An infrared depth camera looks forward from inside a robot's round base. Its hole in the white cover needs a window that hides the camera, lets its light through both ways and survives shoes and cleaning.

The cover is a 3 mm wall, slightly conical, with an outer radius of 249.8 mm at the window's centre, widening upward by 0.7 degrees. It has a rounded-end recess, 46.4 x 29.4 mm with the long side level, 1.7 mm deep. Inside that, an opening of 40 x 23 mm goes right through. The camera's housing is 34 mm wide, centred, and starts about 3 mm behind the cover; keep the area in front of it clear and smooth. It sees 100 degrees across and 75 high. The window should lie flush or just below the surface. 500 a year.

Smoked polycarbonate looks dark from outside, passes near infrared and takes a kick that would crack acrylic. Moulding gives both faces the cover's curve, so the window follows the surface.

The outline is 46 x 29 mm, 0.2 mm smaller all round than the recess. The window is 1.5 mm thick. With a 0.1 mm line of adhesive behind it, it sits 0.1 mm below the surface, where no edge catches a shoe or cloth.

The gate must not mark the front, the rim or the camera's view. It goes through a 2 mm pin on the back, 18.5 mm to one side of the middle. There it falls between the camera's housing, which ends at 17 mm, and the edge of the opening at 20. The view widens on its way out, though: the window's back is 3.5 mm in front of the housing there, over which 50 degrees to the side spreads 4.2 mm. The pin's near side is at 17.5 mm, so it stays out of view only if the camera's lens and light source end within 13 mm of the middle. Check that on the camera's drawing before the mould is cut. The pin stands 0.9 mm out from the back, inside the cover's own thickness, so its trimmed end touches nothing and the bonded rim stays flat.

CAD program (CadQuery, mm):

```python
"""Oval window, drawn in its place on the robot.

The origin is on the floor under the base's axis, z points up and the front faces -y. The window's centre is at z = 247.
"""

import math
import cadquery as cq

draft = 1  # degrees by which the gate pin leans
bond = 0.1
inlay_t = 1.5
gate_pin_d = 2
drum_r, drum_foot_r, drum_z0, drum_z1 = 250, 247, 30, 266
oval_z, oval_w, oval_h = 247, 46, 29
oval_gate_x = 18.5
FRONT = (0, -1, 0)


def tan(degrees):
    return math.tan(math.radians(degrees))


def gate_pin(place, height):
    """Behind a place in the middle of an inlay's wall."""
    x, y, z = place
    r = gate_pin_d / 2
    return cq.Workplane(obj=cq.Solid.makeCone(r, r + height * tan(draft), height, cq.Vector(x, y + height, z), cq.Vector(*FRONT)))


def skin_patch(outline, outer, inner):
    """The layer of the drum between two depths, within a prism."""
    skin = (
        cq.Workplane("XZ")
        .polyline([
            (drum_foot_r - inner, drum_z0),
            (drum_foot_r - outer, drum_z0),
            (drum_r - outer, drum_z1),
            (drum_r - inner, drum_z1),
        ])
        .close()
        .revolve(360, (0, 0, 0), (0, 1, 0))
    )
    return outline.intersect(skin)


def drum_radius(z):
    return drum_foot_r + (drum_r - drum_foot_r) * (z - drum_z0) / (drum_z1 - drum_z0)


def on_drum(x, z, depth):
    """A place on the front of the drum, so far under its surface."""
    return x, -math.sqrt((drum_radius(z) - depth) ** 2 - x * x), z


oval_gate_at = on_drum(oval_gate_x, oval_z, 1)

oval_prism = (
    cq.Workplane("XZ")
    .workplane(offset=drum_r - 20)
    .center(0, oval_z)
    .slot2D(oval_w, oval_h)
    .extrude(30)
)

window = skin_patch(oval_prism, bond, inlay_t + bond).union(gate_pin(oval_gate_at, inlay_t))

result = window
```
